- One of two alike uprights beside a quadcopter's tilting flight camera. It carries the top plate's front and guards the lens in a crash.
- Places are (y, z) in mm: y to the tail, z up from the ground.
- Deck top at z = 16, with an M3 screw coming up at y = -36.5. Top plate's underside at z = 37, with an M3 screw coming down at y = -29.5. Both screws stand 12 from the craft's middle. The deck's front edge is at y = -42.5, the top plate's at y = -33.5.
- A flat side plate lies against the outer face, 14.25 from the craft's middle. An M3 screw passes through at (-48, 10.5); others end here at (-40, 37.5) and (-60.9, 52.1).
- The camera turns about (-59, 31). Its case sweeps a 13.5 radius through this part's plane. Its lens, 16.1 across, passes between the pair and reaches y = -79.2.
- An action camera's mount turns about (-40, 37.5). Its plate crosses this part's plane, with its underside from (-42.6, 41.8) to (-56.2, 51.3) at the lowest setting, and its front tilts up by as much as 30° from there.
- Up to 5 N at the uppermost screw in flight.
- 2,000 a year.

Two screws enter through the edges and two end in the face, so the part needs real threads, and it gets hit. I mill it from 7075 aluminium as one profile and tap it.

At 4.5 mm thick it keeps 0.75 mm on each side of the edge threads, and its inner face is 9.75 mm from the middle, clear of the 8.05 mm lens radius.

The shape is an open ring round the camera. Its nearest inner edge is 15.5 mm from the pivot, against a sweep of 13.5. The front band, about 4.4 mm wide, stands 2 mm ahead of the lens, so the ground meets metal first. The ring stays open between its upper tip and the rear post; the side plate, screwed to both, closes it.

In flight the band hardly works: 5 N at 28 mm gives about 10 MPa. The crash is what it is for.

The model, in build123d:

```python
"""Cheek, drawn lying flat: x is the craft's y, y is its z, and z = 0 is the middle of the thickness."""

import math
from build123d import *

ARM_T = 4
PLATE_T = 2
FOOT_H = 10
BAY_H = 21
ARM_TOP = FOOT_H + ARM_T
DECK_TOP = ARM_TOP + PLATE_T
ROOF = DECK_TOP + BAY_H
M3_CLEAR = 3.2
CHEEK_T = 4.5
CAMERA_W = 28.5
CHEEK_MID = CAMERA_W / 2 - CHEEK_T / 2
ROOT_BOLT = (CHEEK_MID, 36.5)
ROOF_BOLT = (CHEEK_MID, -29.5)
MOUNT_AT = (-40, 37.5)
MOUNT_R = 25.5
MOUNT_ANGLE = 35
CHIN_BOLT = (-48, 10.5)
CHEEK = [(-56.5, 48, 1.5), (-57, 56.5, 3), (-62.5, 56, 5), (-78.5, 44.5, 10), (-82.3, 31, 25), (-79, 19, 20), (-69.5, 8.3, 5), (-44.2, 5.6, 4.5), (-44.2, DECK_TOP, 1.6),
         (-32, DECK_TOP, 0.5), (-32, 23, 2), (-25.5, 27.5, 2), (-25.5, ROOF, 0.5), (-35.5, ROOF, 1.6), (-36.5, 41.3, 2.5), (-43.8, 41.3, 3), (-43.3, 22, 6),
         (-52, 15, 6), (-67, 14.5, 5), (-75, 22, 10), (-77.8, 31, 20), (-74.8, 42, 8), (-65, 48.5, 5)]
CHEEK_TAP = 7.5


def polar(r, angle, about=(0, 0)):
    return about[0] + r * math.cos(math.radians(angle)), about[1] + r * math.sin(math.radians(angle))


def outline(corners):
    """A face through corners (x, y, radius)."""
    if sum(a[0] * b[1] - a[1] * b[0] for a, b in zip(corners, corners[1:] + corners[:1])) < 0:
        corners = corners[::-1]
    with BuildSketch() as face:
        Polygon(*[c[:2] for c in corners], align=None)
        for x, y, r in corners:
            if r:
                fillet(face.vertices().sort_by_distance((x, y, 0))[0], r)
    return face.sketch


MOUNT_LOCK = polar(MOUNT_R, 180 - MOUNT_ANGLE, MOUNT_AT)

with BuildPart() as cheek:
    with BuildSketch():
        add(outline(CHEEK))
        with Locations(CHIN_BOLT):
            Circle(M3_CLEAR / 2, mode=Mode.SUBTRACT)
        with Locations(MOUNT_AT, MOUNT_LOCK):
            Circle(1.5, mode=Mode.SUBTRACT)  # M3
    extrude(amount=CHEEK_T / 2, both=True)
    with Locations(Location((-ROOT_BOLT[1], DECK_TOP, 0), (90, 0, 0)), Location((ROOF_BOLT[1], ROOF, 0), (-90, 0, 0))):
        Hole(1.5, CHEEK_TAP)  # M3, for the deck and the top plate

result = cheek.part
```
